This wall turns the front of an oven's base into a hollow girder; 400 a year. Origin: base centre, underside; x along the belt, mm.

- Pit-side face at y -195. Floor top z 1.2, deck underside z 203.8, deck edge y -198. Length 1447.6.
- Belt bearings, two M10 each, 90 apart, z 154: fixed at x 645, adjustable ±10 at x -645. Up to 101 N each. A loose nut bar, 114 x 20 x 10, must get behind the adjustable one once the girder is closed.
- Roller posts, diameter 12, at x ±590, y -184, need a footing.
- Cross tubes, 40 wide, 25 high, butt on at x -482.5, -187.5, 107.5 and 402.5, z 52.7.
- Cable bushes 19: x 107.5, 402.5 and 440, z 52.7.
- A 300 °C chamber, insulated by 25 mm, stands behind x -512 to 432. The front deck should stay cool.
- If the gas springs fail, the hood presses on the deck with 192 N (99 N m / 0.515 m).

A Z section suits this wall, because both its flanges can be reached for welding. It is laser-cut from 1.5 mm DC01, folded twice and coated with the welded base. The upper flange runs out to y -215 and laps 17 mm under the deck, which it supports against the hood. The lower one runs into the pit as far as y -175, and the roller posts stand on it.

Heat would travel up a solid wall to the front deck. Three windows of 245 x 172 beside the chamber leave bars only 50 wide in every 295 mm, about a sixth of the path. The two bars stand where the middle cross tubes butt on, and the outer tubes meet solid wall.

At x 645 the bearing holes are 12.5 wide and take weld nuts. At x -645 they are slots of 31 x 11, which give 10 mm of travel each way. A hand hole of 124 x 44, centred 65 below the shaft, lets the nut bar through.

The model, in CadQuery:

```python
"""Front inner wall."""

import cadquery as cq

SKIN = 1.2  # painted panels
FRAME = 1.5  # inner walls
THIN = 0.8  # liners and casing
PLATE = 5
BOARD = 25  # insulation
CLEAR = {3: 3.4, 3.5: 4, 4: 4.5, 5: 5.5, 6: 6.6, 8: 8.4, 10: 11, 12: 13, 14: 14.5}  # clearance hole for each thread
WELD_NUTS = {4: (6, 9, 3.5), 6: (8, 11, 5), 10: (12.5, 17, 8), 12: (14.8, 19, 10)}  # DIN 929: hole for the pilot, across flats, height
COAT = 0.2  # the powder takes so much from a cut-out
BASE_L = 1450
BASE_H = 205
PIT_W = 390
WALL_FLANGE = 20
PIT_Y = PIT_W / 2
GIRDER_Y = PIT_Y + FRAME
TUNNEL_X = -40
HOOD_GAP = 3
ZONE = 295
ZONE_XS = (-ZONE, 0, ZONE)
LOWER_H = 109
SEAL_GAP = 8
LOWER_Z = BASE_H + HOOD_GAP - SEAL_GAP - LOWER_H
CASING_Z = LOWER_Z - BOARD - THIN
TUBE_H = 25
TUBE_Z = CASING_Z - TUBE_H / 2
TUBE_XS = [TUNNEL_X + k * ZONE for k in (-1.5, -0.5, 0.5, 1.5)]
HEAT_BREAK, HEAT_BREAKS = (245, 172), [(TUNNEL_X + x, 100) for x in ZONE_XS]
WIRE_WAYS = [(x, TUBE_Z) for x in TUBE_XS[2:]]  # the tubes behind the console carry mains and signals apart
SHAFT_X = 645
SHAFT_Z = 154
BEARING_BOLTS = 90
TAKE_UP = 10  # each way
HAND_HOLE = (124, 44)
HAND_HOLE_DROP = 65
SMALL_BUSH = 19 + COAT
MOTOR_BUSH = (440, TUBE_Z)


def face():
    """A workplane on the pit side of the wall, with x along X and y along Z."""
    return cq.Workplane("XZ", origin=(0, -PIT_Y, 0))


def holes(points, d):
    return face().pushPoints(points).circle(d / 2).extrude(PLATE, both=True)


def window(points, size, radius):
    return face().pushPoints(points).rect(*size).extrude(PLATE, both=True).edges("|Y").fillet(radius)


def bearing_bolts(x):
    return [(x + side * BEARING_BOLTS / 2, SHAFT_Z) for side in (-1, 1)]


def bend(body, inside, outside):
    """Rounds a bend of the sheet, given the (y, z) of its two corners; the inside radius is the sheet's thickness."""
    for (y, z), radius in ((inside, FRAME), (outside, 2 * FRAME)):
        body = body.edges("|X").edges(cq.selectors.NearestToPointSelector((0, y, z))).fillet(radius)
    return body


# Z section
top = BASE_H - SKIN - FRAME
wall = (
    cq.Workplane("YZ")
    .polyline([
        (-PIT_Y - WALL_FLANGE, top),
        (-GIRDER_Y, top),
        (-GIRDER_Y, SKIN),
        (-PIT_Y + WALL_FLANGE, SKIN),
        (-PIT_Y + WALL_FLANGE, SKIN + FRAME),
        (-PIT_Y, SKIN + FRAME),
        (-PIT_Y, top + FRAME),
        (-PIT_Y - WALL_FLANGE, top + FRAME),
    ])
    .close()
    .extrude(BASE_L / 2 - SKIN, both=True)
)
wall = bend(wall, (-GIRDER_Y, top), (-PIT_Y, top + FRAME))
wall = bend(wall, (-PIT_Y, SKIN + FRAME), (-GIRDER_Y, SKIN))

# bearing seats and wire ways
take_up_slots = (
    face()
    .pushPoints(bearing_bolts(-SHAFT_X))
    .slot2D(CLEAR[10] + 2 * TAKE_UP, CLEAR[10])
    .extrude(PLATE, both=True)
)
wall = (
    wall.cut(holes(bearing_bolts(SHAFT_X), WELD_NUTS[10][0]))
    .cut(take_up_slots)
    .cut(holes(WIRE_WAYS, SMALL_BUSH))
    .cut(window([(-SHAFT_X, SHAFT_Z - HAND_HOLE_DROP)], HAND_HOLE, 6))  # hand hole for the nut bar
    .cut(holes([MOTOR_BUSH], SMALL_BUSH))
    .cut(window(HEAT_BREAKS, HEAT_BREAK, 12))  # so that less heat is led to the front deck
)

result = wall
```
